Two pairs of angular contact bearings, each bearing 100 × 150 × 24 mm, carry a grinding spindle that runs at up to 4,000 rpm. This part keeps the outer rings of the two pairs apart inside a 150 mm bore. The facing sides of the rings are 94 mm from each other. A separate spacer, 116 mm in outside diameter and also 94 mm long, turns with the shaft between the inner rings.

The outer rings and this part are clamped endways by a cap with up to 60 kN; they stand still. Any difference in length between the two spacers changes the bearings' preload, and any lack of parallelism tilts the rings. The room is greased and kept dry. One goes into each spindle, 24 a year.

Length and squareness decide whether this part works, so it is a plain sleeve with nothing to distort it. It is turned from C45, and both end faces are then ground to the 94 mm length, side by side with its turning partner and at one setting of the grinder for each end. The two lengths must agree within 0.002 mm, and the end faces be parallel within the same; the two spacers then stay together as a pair.

The outside is 149.9 mm, which leaves 0.05 mm all round in the bore: it slides in freely and is still centred well enough. The 134 mm bore leaves 9 mm between it and the turning spacer. The wall is then 7.95 mm thick and bears on the outer rings only.

The section is π/4 × (149.9² − 134²) = 3,545 mm², so 60 kN gives 17 MPa, and the steel needs no hardening. Chamfers of 0.5 mm keep burrs off the ring faces and help it into the bore.

The model, in OpenSCAD:

```openscad
// Outer spacer.

$fn = 360;

SPACER_L = 94;

bore = 134;
outside = 149.9;
length = SPACER_L;
edge = 0.5;  // the chamfer on its square corners

// A ring between two diameters, standing on z = 0, with all four edges chamfered.
module ring(bore, outside, length, edge) {
    wall = (outside - bore) / 2;
    rotate_extrude()
        translate([bore / 2, 0])
            hull() {
                translate([edge, 0]) square([wall - 2 * edge, length]);
                translate([0, edge]) square([wall, length - 2 * edge]);
            }
}

ring(bore, outside, length, edge);
```
